- Purpose: give the front end of a hatch hinge a level seat on a foredeck that curves away beneath it.
- Datum: the line where the level deck starts to fall; distances run forward from it, heights from the level deck.
- Foredeck: painted ABS, falling on a radius of 250 mm that starts at the datum and goes on for 52 mm.
- Hinge leaf: 30 mm wide, underside at deck level, rounded tip 42.5 mm forward. One M3 screw passes through leaf, pad and deck at 31.5 mm, on the leaf's centreline.
- Neighbours: the twin hinge's centreline is 118 mm away; the hull's side is 59 mm away on the other side.
- Load: up to 50 N down through the leaf.
- Outdoors, sun and splashes. 10 a year.

Under the leaf's tip the deck has dropped by 3.6 mm, so a wedge with a flat top and a hollow underside fills the gap. It is ABS, which bonds to the deck and takes the same paint.

The pad starts 20 mm forward of the datum, where the drop is 0.8 mm, and ends there in a step. Carried on to the datum it would run out to a feather edge that chips. The gap that this leaves under the leaf, 0.8 mm at most, is filled by the sealant that the leaf is bedded in. Even 0.8 mm is thin and needs care in handling. The front end, at 46 mm, reaches past the leaf's tip.

In plan it is 54 mm wide in front and flares at 37° a side to 93 mm at the back (91 mm over the rounded corners), which still leaves room to the twin pad and the hull's side.

One 3.4 mm hole passes the M3 screw. The router cuts the pad face down, and a ball cutter forms the 250 mm curve.

The part in OpenSCAD (millimetres):

```openscad
// Hinge pad. A wedge that levels the falling foredeck under a hinge.
//
// x = 0 is the leaf's centreline and z = 0 the level deck. y runs aft; the brief's datum lies at y = -220 (FORE_Y).

$fn = 96;

HULL_X = 118;
DECK_Z = 168;
SKIN = 4;
NOSE_R = 40;
NOSE = [-275, 121];
FORE_R = 250;
FORE_SLOPE = 12;
FORE_FLAT = (DECK_Z - NOSE[1] - NOSE_R * cos(FORE_SLOPE) - FORE_R * (1 - cos(FORE_SLOPE))) / sin(FORE_SLOPE);
FORE_Y = NOSE[0] + (FORE_R - NOSE_R) * sin(FORE_SLOPE) + FORE_FLAT * cos(FORE_SLOPE);
HINGE_Y = -195.5;
LEAF_HOLES = [[-7.5, 17], [7.5, 17], [0, 38], [0, 56]];
PAD_FRONT = -266;
PAD_W = 54;
PAD_FLARE = 37;
PAD_BACK = -240;  // the pads end in a step instead of a feather edge
CLEAR = 3.4;  // M3 clearance hole
FRONT_R = 3;
BACK_R = 1;
eps = 0.01;

flare = (PAD_BACK - PAD_FRONT) * tan(PAD_FLARE);

// The flared outline, with a circle tangent to both sides in each corner.
module plan() {
    front_x = PAD_W / 2 - FRONT_R * (1 - sin(PAD_FLARE)) / cos(PAD_FLARE);
    back_x = PAD_W / 2 + flare - BACK_R * (1 + sin(PAD_FLARE)) / cos(PAD_FLARE);
    hull()
        for (side = [-1, 1]) {
            translate([side * front_x, PAD_FRONT + FRONT_R]) circle(FRONT_R);
            translate([side * back_x, PAD_BACK - BACK_R]) circle(BACK_R);
        }
}

difference() {
    translate([0, 0, -2 * SKIN])
        linear_extrude(2 * SKIN) plan();

    // the falling foredeck
    translate([0, FORE_Y, -FORE_R])
        rotate([0, 90, 0])
            cylinder(h = 2 * HULL_X, r = FORE_R, center = true, $fn = 1440);

    // screw hole
    translate([0, HINGE_Y - LEAF_HOLES[3][1], -2 * SKIN - eps])
        cylinder(h = 2 * SKIN + 2 * eps, d = CLEAR);
}
```
